A touch display sits in a plastic housing on the front of a robot, pressed from behind against a foam gasket. One clamp at each side edge holds it there. The datum is the middle of the display.

- Display: 234 mm wide, 154 mm high.
- Housing: at each side two round posts, 7 mm across, 123 mm from the middle, 37 mm above and 53 mm below it. Their ends are level with the display's back when the gasket is squeezed correctly. Their 2.3 mm bores take 2.9 mm tapping screws.
- The housing's side wall begins 140 mm from the middle. Before it, at each side, stands a fixing post of the housing, 11 mm across, 135 mm from the middle and 25 mm above it.
- Someone may lean on the glass with 80 N. Near a side edge, almost all of it falls on one clamp.
- The display must be exchangeable.
- 200 clamps a year, the same for left and right.

Because the posts end level with the display's back, a flat bar can bear on both. The posts then set the gasket's squeeze, however hard the screws are driven, and the part needs no bend.

The bar is 106 mm long and 17 mm wide, with 3.2 mm holes 90 mm apart. It is set off to one side of the screws: 12 mm toward the display, which laps the edge by 6 mm, and 5 mm outward, which leaves 1.5 mm to the housing's fixing post, so the bar must not grow wider on that side. Turned half round in its own plane, it fits the other side.

Thickness follows from leaning. Taken at mid-span on one clamp, 80 x 90 / 4 = 1800 N mm on a 17 x 2 mm section gives about 160 MPa, and 5052-H32 aluminium yields at about 190. Spread along the display's straight edge, the load gives only half that stress, so 2 mm is enough. At 1 mm it would be four times that, and the bar would bend for good.

Laser-cut and tumbled, it has no sharp edge near the display's leads.

CAD program (CadQuery, mm):

```python
"""Display clamp.

The origin lies midway between the two screws, 123 mm beside the display's middle and 8 mm below it. The display lies toward -X, against the upper face.
"""

import cadquery as cq

CLAMP_HOLES = 90

clamp = (
    cq.Workplane("XY")
    .center(-3.5, 0)
    .rect(17, CLAMP_HOLES + 16)
    .extrude(2)
    .edges("|Z")
    .fillet(3)
)

holes = (
    cq.Workplane("XY")
    .pushPoints([(0, -CLAMP_HOLES / 2), (0, CLAMP_HOLES / 2)])
    .circle(3.2 / 2)
    .extrude(2)
)

result = clamp.cut(holes)
```
